A bench robot stands on two legs, and each needs a foot that keeps it from tipping. Distances run rearward from the leg's front tie rod.

- The leg is a tube, 30 mm wide, standing from −7 to 53 mm. Its lower end is 12 mm above the bench.
- Two M5 tie rods, at 0 and 46 mm, come down through the leg and end 3 mm above the bench. Their nuts clamp the foot to the leg.
- About 90 N of weight rests on each foot, acting 23 mm behind the front rod.
- Someone may press down with 100 N at a point 317 mm ahead of it. The robot must not tip.
- It must not slide on or scratch the bench; self-adhesive rubber pads, 12 mm across and 2 mm thick, are in stock.
- Make 200 a year.

Tipping sets the length. With the front pad 169 mm ahead of the front rod, the push tips with 100 N × 148 mm = 14.8 N m and the weight resists with 90 N × 192 mm = 17.3 N m. The bar is 356 mm long, to leave room for a pad at each end.

Pads of 2 mm leave 10 mm of height. The front pad then carries about 180 N, 162 mm ahead of the leg: 29.2 N m. In a 30 × 10 mm section that is 58 MPa, and about 100 MPa where the nut's recess weakens it. This suits 6061-T6, milled from flat bar of the leg's own width and powder-coated.

The nuts sit in recesses 13 mm across and 6 mm deep, wide enough for a socket. A nut 4.7 mm high stays 1.3 mm inside the underside, and 4 mm of metal remains above it. Rounded corners and a 0.8 mm chamfer on top spare hands.

The part in build123d (millimetres):

```python
"""Foot. Y runs rearward, and the leg's front tie rod stands at y = 17; the underside lies on z = 0."""

from functools import cache
from build123d import *

CLEARANCE = {2: 2.4, 2.5: 2.9, 3: 3.4, 4: 4.5, 5: 5.5, 6: 6.6}
COUNTERBORE = {2: 4.2, 2.5: 5, 3: 6, 4: 8}
SUNK = 0.3  # a cap screw's head lies this far under the face
GROOVES = (17, 63)
LEG = (30, 60)
FOOT_Y = (-166, 190)
FOOT_T = 10
TIE_NUT_SEAT = 6


def both(width, middle=0):
    return middle - width / 2, middle + width / 2


def facing(way, points):
    """Places whose z points that way."""
    turn = {"+X": (0, 90, 0), "-X": (0, -90, 0), "+Y": (-90, 0, 0), "-Y": (90, 0, 0), "+Z": (0, 0, 0), "-Z": (180, 0, 0)}[way]
    return [Location(point, turn) for point in points]


def rect(us, vs, r=0, mode=Mode.ADD):
    with Locations((sum(us) / 2, sum(vs) / 2)):
        size = abs(us[1] - us[0]), abs(vs[1] - vs[0])
        RectangleRounded(*size, r, mode=mode) if r else Rectangle(*size, mode=mode)


def drawn_out(sketch, axis, span, mode=Mode.ADD):
    """Extrudes a sketch in (y, z), (x, z) or (x, y) along X, Y or Z."""
    plane = {"X": Plane.YZ.offset(min(span)), "Y": Plane.XZ.offset(-max(span)), "Z": Plane.XY.offset(min(span))}[axis]
    extrude(plane * sketch, amount=abs(span[1] - span[0]), dir=plane.z_dir, mode=mode)


def block(xs, ys, zs, r=0, axis="Z", mode=Mode.ADD):
    """A block whose edges along the axis are rounded."""
    us, vs, span = {"X": (ys, zs, xs), "Y": (xs, zs, ys), "Z": (xs, ys, zs)}[axis]
    with BuildSketch(mode=Mode.PRIVATE) as outline:
        rect(us, vs, r)
    drawn_out(outline.sketch, axis, span, mode)


def bore(way, points, d, depth):
    with Locations(*facing(way, points)):
        Cylinder(d / 2, depth, align=(Align.CENTER, Align.CENTER, Align.MAX), mode=Mode.SUBTRACT)


def countersink(way, points, d):
    with Locations(*facing(way, points)):
        Cone(0.4, d / 2, d / 2 - 0.4, align=(Align.CENTER, Align.CENTER, Align.MAX), mode=Mode.SUBTRACT)


def screw_holes(way, points, size, depth, head=None):
    """Clearance holes; head: "cone" for ISO 10642, "cap" for a sunk ISO 4762."""
    bore(way, points, CLEARANCE[size], depth)
    if head == "cone":
        countersink(way, points, 2.24 * size)
    if head == "cap":
        bore(way, points, COUNTERBORE[size], size + SUNK)


@cache
def make_foot():
    nuts = [(0, y, 0) for y in GROOVES]
    with BuildPart() as foot:
        block(both(LEG[0]), FOOT_Y, (0, FOOT_T), 4)
        chamfer(foot.faces().sort_by(Axis.Z)[-1].edges(), 0.8)
        screw_holes("-Z", nuts, 5, FOOT_T)
        bore("-Z", nuts, 13, TIE_NUT_SEAT)
    return foot.part


result = make_foot()
```
